Each end of a rodless cylinder's piston needs one of these, 20,000 a year, running in a 10 mm bore at up to 7 bar. Its datum face clamps a pole ring (9.5 mm outside, 3.55 mm bore) by a central shaft, whose 3.5 mm pilot enters 1.6 mm and whose M3 thread lies 2.6 to 6.6 mm deep; no air may pass along it. The part carries a ring seal next to the pole ring, 10.3 x 6.8 mm and 1.4 mm wide (a 1.5 mm felt at the other end of the piston), a slit guide ring of 8 mm bore and 1.6 mm width, and a rubbery bumper of 5 mm bore, 1 mm thick. The bumper's outer face must lie 6.25 mm from the datum. There it meets the cylinder's cap with about 110 N, around a hole 6.5 mm wide and 5 mm deep.

Free-cutting brass C360 suits a small part with four grooves and a blind thread. It is turned from bar and nickel plated.

The seal's groove is an open step, 7.1 mm across and 1.6 mm wide, that the pole ring closes. The seal slips on without being stretched over a shoulder, and is squeezed by (1.75 - 1.45) / 1.75, about a sixth. Next come a shallow grease groove and the guide ring's groove, 8 mm across and 1.8 mm wide. The body is 9.5 mm across, 0.25 mm clear of the bore.

The thread needs more depth than the 5.25 mm body offers. A 5.8 mm boss therefore runs on to 11 mm and enters the cap's hole by 4.75 mm at the stop. The drill's point ends 0.8 mm below the driver slot, so the end stays airtight. A 5 mm neck at the root of the boss holds the bumper, which is stretched over it.

CAD program (build123d, mm):

```python
"""Piston end. The face that bears on the yoke lies at z = 0. The thread is blind, so that no air passes along the shaft."""

import math
from build123d import *

STROKE = 200
STROKE_OVER = 0.5  # the middle of its +1/0 tolerance
BORE = 10
END_GAP = 12.5  # mounting shoulder to slider at a stroke end
EDGE = 0.3  # usual chamfer and lead-in
FINE_EDGE = 0.2  # on narrow lands and thin rings
SLIP = 0.05  # play of a turned or ground pilot in its bore
DRILL_POINT = 118
M3, M3_PITCH, M3_CORE = 3, 0.5, 2.5
SLIDER_L = 38
CAP_L = 11
SPIGOT_L = 5
MAGNETS, MAGNET_T, YOKE_T = 3, 4, 1.5
SHAFT_D = 3.5
PISTON_D, PISTON_END_L = 9.5, 11
STEP_D, STEP_W = 7.1, 1.6  # with the last yoke, the groove of the seal or the felt
GREASE_AT, GREASE_W, GREASE_D = 2, 0.5, 9
WEAR_AT, WEAR_GROOVE_W, WEAR_GROOVE_D = 2.9, 1.8, 8
BOSS_D, NECK_D = 5.8, 5  # the bumper is stretched over the boss into the neck
SOCKET_L, PISTON_TAP_L = 1.9, 7.7  # pilot bore and blind M3 thread for the shaft
SLOT_W, SLOT_DEPTH = 1, 1  # for the driver
BUMPER_T = 1
SHOULDER = STROKE / 2 + SLIDER_L / 2 + END_GAP  # from the tube's middle
STOP_FACE = CAP_L + SPIGOT_L  # from the shoulder
STACK_PITCH = MAGNET_T + YOKE_T
STACK_L = MAGNETS * STACK_PITCH + YOKE_T
TRAVEL = STROKE + STROKE_OVER
PISTON_FACE = SHOULDER - STOP_FACE - TRAVEL / 2 - BUMPER_T - STACK_L / 2  # where the bumper lies on a piston end
SOCKET_D = SHAFT_D + SLIP
M3_RUNOUT = 1.5 * M3_PITCH  # drilled below the thread
UP = (Align.CENTER, Align.CENTER, Align.MIN)
DOWN = (Align.CENTER, Align.CENTER, Align.MAX)


def rim(builder, d, z):
    """The round edge of diameter d at height z."""
    return [e for e in builder.edges().filter_by(GeomType.CIRCLE) if abs(2 * e.radius - d) < 1e-4 and (e.arc_center - Vector(0, 0, z)).length < 1e-4]


def annulus(outside, inside, z=0):
    """A ring's outline at height z."""
    with BuildSketch(Plane.XY.offset(z)) as sketch:
        Circle(outside / 2)
        Circle(inside / 2, mode=Mode.SUBTRACT)
    return sketch.sketch


def point_length(d):
    """The length of a drill's point."""
    return d / 2 / math.tan(math.radians(DRILL_POINT / 2))


def drilled(d, depth):
    """A blind hole from z = 0 downward, with the drill's point."""
    with BuildPart() as hole:
        with BuildSketch(Plane.XZ):
            Polygon((0, 0), (0, -depth - point_length(d)), (d / 2, -depth), (d / 2, 0), align=None)
        revolve(axis=Axis.Z)
    return hole.part


with BuildPart() as end:
    Cylinder(PISTON_D / 2, PISTON_FACE, align=UP)
    Cylinder(BOSS_D / 2, PISTON_END_L, align=UP)
    for d, at, width in ((STEP_D, 0, STEP_W), (GREASE_D, GREASE_AT, GREASE_W), (WEAR_GROOVE_D, WEAR_AT, WEAR_GROOVE_W), (NECK_D, PISTON_FACE, BUMPER_T)):
        extrude(annulus(BORE, d, at), amount=width, mode=Mode.SUBTRACT)
    chamfer(rim(end, STEP_D, 0) + rim(end, BOSS_D, PISTON_END_L), EDGE)
    chamfer(rim(end, PISTON_D, PISTON_FACE), FINE_EDGE)
    with Locations(Plane((0, 0, 0), z_dir=(0, 0, -1))):
        add(drilled(M3_CORE, PISTON_TAP_L + M3_RUNOUT), mode=Mode.SUBTRACT)
        CounterBoreHole(M3 / 2, SOCKET_D / 2, SOCKET_L, PISTON_TAP_L)
    chamfer(rim(end, SOCKET_D, 0), EDGE)
    with Locations((0, 0, PISTON_END_L)):
        Box(PISTON_D, SLOT_W, SLOT_DEPTH, align=DOWN, mode=Mode.SUBTRACT)

result = end.part
```
